A gear pump that runs both ways needs a valve on each side that shuts its tank passage when that side delivers. Please design the closing element; each pump has two, so 6,000 a year.

It seats on the edge of a 4 mm hole in iron, at the floor of a 7 mm bore. From that floor the bore is free for 7 mm, and the element moves 2 mm in it. Oil comes in from the side through a 3 mm port centred 2.5 mm above the floor, which must stay largely clear when the valve is open.

It is carried on the end of a steel pin, 2.02 mm thick and 3.5 mm long beyond a 2.6 mm shoulder. That shoulder must end up 0.5 mm inside the seat's edge when the valve is shut. Pressure reaches 210 bar. The pump may lie at any angle, so gravity can pull the element to one side.

A cone centres itself on a plain drilled edge, so the seat needs no matching form. I give it 45 degree sides: with the shoulder 0.5 mm inside a 4 mm edge, the nose comes out at 3 mm.

That nose also deals with gravity. The body is 6.6 mm in a 7 mm bore, so it can sag 0.2 mm, while the nose has 0.5 mm of room all round in the seat. It always finds its way in.

The length is 3.5 mm, equal to the pin's end. Fully open, the cone's taper rather than its full body faces most of the side port, so oil gets by.

The 2 mm bore is pressed onto the pin up to its shoulder. That fit strains the steel past its elastic limit, so I use 42CrMo4 as sold, without hardening. Cone and bore are turned in one chucking, which keeps the sealing circle true to the pin.

The part in CadQuery (millimetres):

```python
"""Shuttle cone."""

import cadquery as cq

SHUTTLE_HOLE = 4
SHUTTLE_SEAT_Y = 4
SHUTTLE_PIN_L = 16
SHUTTLE_BORE = 2
SHUTTLE_D, SHUTTLE_NOSE, SHUTTLE_TRAVEL = 6.6, 3, 1  # the nose finds its seat in any attitude


def turn(*profile):
    """Revolves (diameter, z) points about z."""
    return (
        cq.Workplane("XZ")
        .polyline([(d / 2, z) for d, z in profile])
        .close()
        .revolve(360, (0, 0), (0, 1))
    )


SHUTTLE_OUTSIDE = [(d, (d - SHUTTLE_HOLE) / 2) for d in (SHUTTLE_NOSE, SHUTTLE_D)] + [(SHUTTLE_D, SHUTTLE_PIN_L / 2 - SHUTTLE_SEAT_Y - SHUTTLE_TRAVEL)]

result = turn(
    (SHUTTLE_BORE, SHUTTLE_OUTSIDE[0][1]),
    *SHUTTLE_OUTSIDE,
    (SHUTTLE_BORE, SHUTTLE_OUTSIDE[-1][1]),
)
```
